Short roller chains link fourteen conveyor rollers along one side of a bed. Fingers must be kept out of them from above and from both ends.

- Axles 127 apart in one level row, 1,651 from first to last. The axle line is the datum.
- Chains and sprockets reach 34.3 from each axle's centre.
- Two flat plates, 50 apart, close the front and the back; this part joins them into one hood and must lie between them.
- The hood drops over the chains from above and lifts off for oiling.
- A side guide's bracket crosses over the hood, 83 above the axle line. Its four screws also hold the hangers of two rollers.
- It must reach at least 70 below the axle line at both ends.
- A gripper's tines swing past above: stay within 60 over the axles.
- Sixty hoods a year.

One strip, 50 wide, can run up one end, along the top and down the other, so there is no joint over the chains. It keeps 39 mm from the axle centres, which is 4.7 clear of the chain.

I make it of 1.5 mm S235. The shape needs four bends of 45 degrees, since each upper corner is cut off at 22 mm. The outside is 40.5 above the axles, inside the tines' limit, and the legs reach 82 below the line. The open bottom lets the hood drop straight on, before the side guide's bracket is fitted. To come off, the legs must rise 116 to clear the chains, and the bracket leaves only 42.5. So for oiling the two rollers are propped and the bracket is unscrewed first.

The strip is laser-cut flat, bent on the brake, then welded to both plates and painted with them. The plates stiffen its long top, so thicker sheet would only add weight to something that is lifted off by hand. Edges are broken by 0.3 mm.

The part in FreeCAD (millimetres):

```python
"""Chain guard. Z is measured from the floor, with the axle line at 547; the first axle is at x = 2366."""

import math
import FreeCAD as App
import Part
from FreeCAD import Vector

EDGE_BREAK = 0.3  # large plates, panels, trays and open tube ends are brushed by hand before the coat; small plates are tumbled
COLUMN_X = 2620
BED_Z = (175, 465)
ROLLERS = 14
ROLLER_PITCH = 127
ROLLER_Z = 547
ROLLER_X = [COLUMN_X + (k - 2) * ROLLER_PITCH for k in range(ROLLERS)]
GUARD_T = 1.5
GUARD_W = 50
GUARD_R = 39
GUARD_CORNER = 22


def folded(path, t, radius, width):
    """Sheet bent along a path of its middle plane, with the given inner radius."""
    path, half = [Vector(x, 0, z) for x, z in path], t / 2
    ways = [(b - a).normalize() for a, b in zip(path, path[1:])]
    normals = [Vector(-w.z, 0, w.x) for w in ways]
    mitres = [normals[0]]
    mitres += [(a + b) * (1 / (1 + a.dot(b))) for a, b in zip(normals, normals[1:])]
    mitres.append(normals[-1])
    outer = [p + m * half for p, m in zip(path, mitres)]
    inner = [p - m * half for p, m in zip(path, mitres)]
    section = Part.Face(Part.makePolygon(outer + inner[::-1] + outer[:1]))
    sheet = section.extrude(Vector(0, width, 0))
    for corners, r in ((inner[1:-1], radius), (outer[1:-1], radius + t)):
        middles = [c + Vector(0, width / 2, 0) for c in corners]
        bends = [e for e in sheet.Edges if any((e.CenterOfMass - m).Length < 0.001 for m in middles)]
        sheet = sheet.makeFillet(r, bends)
    return sheet


def break_edges(sheet, t, size):
    """Chamfers both rims of every cut face of a sheet that is t thick; size 0 leaves it as cut."""
    def across(edge):
        return abs(edge.Length - t) < 0.001

    if not size:
        return sheet
    cut_faces = [f for f in sheet.Faces if any(across(e) for e in f.Edges)]
    return sheet.makeChamfer(size, [e for f in cut_faces for e in f.Edges if not across(e)])


def guard_outline(r, low):
    """Up the left end of the row of sprockets, along its top and down its right end, r from their axes."""
    left, right, top = ROLLER_X[0] - r, ROLLER_X[-1] + r, ROLLER_Z + r
    corner = GUARD_CORNER + (r - GUARD_R) * (1 - math.tan(math.radians(22.5)))
    return [(left, low), (left, top - corner), (left + corner, top), (right - corner, top), (right, top - corner), (right, low)]


def make_chain_guard(edge_break=EDGE_BREAK):
    # y runs from the front plate's inner face to the back plate's
    strip = folded(guard_outline(GUARD_R + GUARD_T / 2, BED_Z[1]), GUARD_T, GUARD_T, GUARD_W)
    return break_edges(strip, GUARD_T, edge_break)


result = make_chain_guard()
Part.show(result)
```
